All switchgear in a wall cabinet sits on one plate, fitted through the door opening with its rails on. x is from the centre line, y from the cabinet's underside.

- The inside is 397 mm wide; the opening is 353 mm wide and 559 mm high, from y = 20.5.
- M6 studs carry the plate at x = ±151, y = 33 and 567.
- M8 wall bolts at (±170, 565) and (0, 90) must stay reachable with a socket.
- Two contactors of about 2 kg: M4 foot screws at x = 6, 76, 96 and 166, y = 132 and 256, driven from the front.
- Rails and ducts, about 1.5 kg with their devices: 4.2 mm tapping screws at (-137, 508), (163, 508), (-165, 192), (-15, 192), (-156, 421), (144, 421), (-155, 289) and (-155, 380).
- Copper earth bar: M6 studs at x = 174, y = 57, 78.5 and 100; and at y = 100, x = 109.5, 131 and 152.5. It must earth the plate.
- 1,000 a year, no dedicated tooling.

The contactors' screws reach x = 166 and the earth studs x = 174, so the plate has to be wider than the 353 mm opening. I made it 370 mm wide and 552 mm high. Tilted by 30° it measures about 370 x cos 30° = 320 mm across and goes in, and its height passes with 7 mm to spare.

It is flat 2 mm galvanised DX51D, laser cut. The zinc protects it without paint, so the earth bar lies on bare metal and earths the plate directly.

Each corner has a 25 mm notch; the upper two free the wall bolts. A 22 mm hole passes the lower bolt and its socket.

The back can't be reached once the plate is in, so every fixing works from the front. Eight 5.4 mm holes take clinch nuts for the contactors. Rails and ducts get 3.4 mm holes, in which tapping screws cut their thread. The earth studs are pressed into 6 mm holes. The four mounting holes are 8 mm for M6 studs, which leaves 1 mm of play all round.

The part in OpenSCAD (millimetres):

```openscad
// Mounting plate.

$fn = 96;

HEIGHT = 600;
WALL_HOLES = [[-170, 565], [170, 565], [0, 90]];  // for the site's M8 bolts with sealing washers, each in line with the door opening
PLATE = [370, 552];
PLATE_NOTCH = 25;
PLATE_R = 4;
PLATE_T = 2;
PLATE_STUDS = [for (x = [-151, 151], y = [33, 567]) [x, y]];
RAIL_PITCH = 25;
// x, y, length, slots
UPPER_RAIL = [13, 508, 325, 13];
LOWER_RAIL = [-90, 192, 172, 7];
RAIL_SCREWS = [for (rail = [UPPER_RAIL, LOWER_RAIL], s = [-1, 1]) [rail[0] + s * (rail[3] - 1) / 2 * RAIL_PITCH, rail[1]]];
MAIN_DUCT = [-6, 421, 340, 80];
SIDE_DUCT = [-155, 334.5, 131, 80];
DUCT_SCREWS = concat(
    [for (s = [-1, 1]) [MAIN_DUCT[0] + s * (MAIN_DUCT[2] / 2 - 20), MAIN_DUCT[1]]],
    [for (s = [-1, 1]) [SIDE_DUCT[0], SIDE_DUCT[1] + s * (SIDE_DUCT[2] / 2 - 20)]]
);
BAR_X = 174;
BAR_Y = 100;
BAR_PITCH = 21.5;
BAR_HOLES = concat(
    [[0, -2 * BAR_PITCH], [0, -BAR_PITCH], [0, 0]],  // body, door, control terminal
    [for (i = [1, 2, 3]) [-i * BAR_PITCH, 0]]  // an arm with M6 studs for the earths of mains, generator and load
);
BAR_STUDS = [for (p = BAR_HOLES) [BAR_X, BAR_Y] + p];
UNIT_W = 90;
UNIT_Y = 194;
UNIT_XS = [41, 41 + UNIT_W];  // mains, generator
FOOT_Y = 62;
FOOT_SCREWS = [for (x = [-35, 35], y = [-FOOT_Y, FOOT_Y]) [x, y]];
PILOT_42 = 3.4;
CLINCH_HOLE = 5.4;
eps = 0.01;

// Rounds outer and inner corners alike.
module rounded(r) {
    offset(r = r) offset(r = -2 * r) offset(delta = r) children();
}

module outline() {
    translate([0, HEIGHT / 2])
        rounded(PLATE_R)
            difference() {
                square(PLATE, center = true);
                for (x = [-1, 1], y = [-1, 1])
                    translate([x * PLATE[0] / 2, y * PLATE[1] / 2])
                        square(2 * PLATE_NOTCH, center = true);
            }
}

// Cuts a through hole at each place.
module holes(d, at) {
    for (p = at)
        translate([p[0], p[1], -eps])
            cylinder(d = d, h = PLATE_T + 2 * eps);
}

difference() {
    linear_extrude(PLATE_T) outline();
    holes(8, PLATE_STUDS);
    holes(6, BAR_STUDS);
    holes(22, [WALL_HOLES[2]]);  // passes the lower wall bolt and its socket
    holes(5, [[-169, 505]]);
    holes(PILOT_42, concat(RAIL_SCREWS, DUCT_SCREWS));
    holes(CLINCH_HOLE, [for (x = UNIT_XS, p = FOOT_SCREWS) [x, UNIT_Y] + p]);
}
```
